This is one of two long members under the guide rails in the shorter section of a robot track. Take the rail's centre line as datum. A 70 mm wide bar for the rail is welded along the top. Five cross members lie underneath, 610 mm apart, with their tops 180 mm below that bar. End flanges close the section, their inner faces 2,900 mm apart. Feet are welded to the outer side, 70 mm from the datum; a deck support stands 77 mm to the inner side.

Two guide blocks, 260 mm apart, can put 34 kN midway between cross members, and the feet stand outside the rail, so the load also twists the member. Sag under the blocks should stay below 0.05 mm. It works indoors. We need 120 a year.

The load bends and twists, so I want a closed section: box tube in S355, 140 wide, 180 high, with a 10 mm wall. The height fills the gap between rail bar and cross members, and the width puts the outer wall where the feet meet it, leaving 7 mm to the deck support.

With I = 25.1 × 10⁶ mm⁴, bending gives at most 34,000 × 610³/(48 × 210,000 × 25.1 × 10⁶) = 0.031 mm, as if both blocks pressed on one point. On so short a span shear counts too: each block puts 17 kN 175 mm from a cross member, and the side walls have 3,200 mm², which adds 17,000 × 175/(81,000 × 3,200) = 0.011 mm. Sag is then 0.042 mm, below the 0.05 mm allowed. Stress is only about 19 MPa, so stiffness sets the size, not strength.

The corners have a 20 mm radius, which leaves 100 mm of flat top for the 70 mm bar and its welds. The tube is sawn square to 2,900 mm and needs no other work: everything joins by welding, and accurate faces are cut later on the seats.

The part in build123d (millimetres):

```python
"""Near beam."""

from build123d import *

NEAR_L = 2940
BEAM_W, BEAM_H, BEAM_WALL, BEAM_R = 140, 180, 10, 20  # box tube EN 10219
FLANGE_T = 20


def box_tube(width, height, wall, radius):
    """A hollow section across X."""
    with BuildSketch(Plane.YZ) as section:
        RectangleRounded(width, height, radius)
        RectangleRounded(width - 2 * wall, height - 2 * wall, radius - wall, mode=Mode.SUBTRACT)
    return section.sketch


section_length = NEAR_L

with BuildPart() as tube:
    extrude(box_tube(BEAM_W, BEAM_H, BEAM_WALL, BEAM_R), amount=section_length / 2 - FLANGE_T, both=True)

result = tube.part
```
